The hollow base of our inspection microscope has an M4 thread right through its top wall, which is 5 mm thick. We need a stud that closes this hole, so that neither dust nor alcohol gets into the base. Users take it out and put it back with a flat screwdriver, and they should be able to start it with their fingers.

Measured down from the wall's top face, a shelf for the key board lies 10 mm deep under the hole; the stud must not reach it. Three spares lie loose in round recesses, 13 mm wide, on top of the electronics box.

It carries no load beyond its own tightening. It lives in cleanroom air at 15 to 35 °C and is wiped with alcohol. Each microscope gets four, so we need 800 a year.

This is a small round part with a thread, wanted 800 times a year, so it is turned from bar. Stainless steel 303 cuts well and takes alcohol wiping without a coating that a screwdriver could scratch off.

The shank is 5 mm long. It ends flush with the inside of the wall and stays 5 mm clear of the shelf. A groove 1.1 mm long under the head lets the thread run out, so the head sits flat on the wall and covers the hole. Between groove and tip, 3.4 mm of M4 remain, or nearly five turns, which is plenty for a plug without load.

The head is 11 mm across and 6 mm high, enough to hold between finger and thumb. In a recess of 13 mm it has 1 mm all round. A slot 1.5 mm wide and deep runs right across it for the screwdriver.

The part in OpenSCAD (millimetres):

```openscad
// Base stud.

$fn = 96;

SLOT = 1.5;   // width and depth of a screwdriver slot
PITCH = 0.7;  // M4
eps = 0.01;

// the groove in which the outside thread ends at the shoulder
relief_d = round(10 * (4 - 1.4 * PITCH)) / 10;
relief_end = -round(10 * 1.6 * PITCH) / 10;

// Revolves a profile of (diameter, z) about z.
module turned(profile) {
    rotate_extrude()
        polygon([for (corner = profile) [corner[0] / 2, corner[1]]]);
}

difference() {
    turned([
        [0, 6], [10, 6], [11, 5.5], [11, 0],
        [relief_d, 0], [relief_d, relief_end], [4, relief_end],
        [4, -4.5], [3, -5], [0, -5]
    ]);
    translate([-7, -SLOT / 2, 6 - SLOT])
        cube([14, SLOT, SLOT + eps]);
}
```
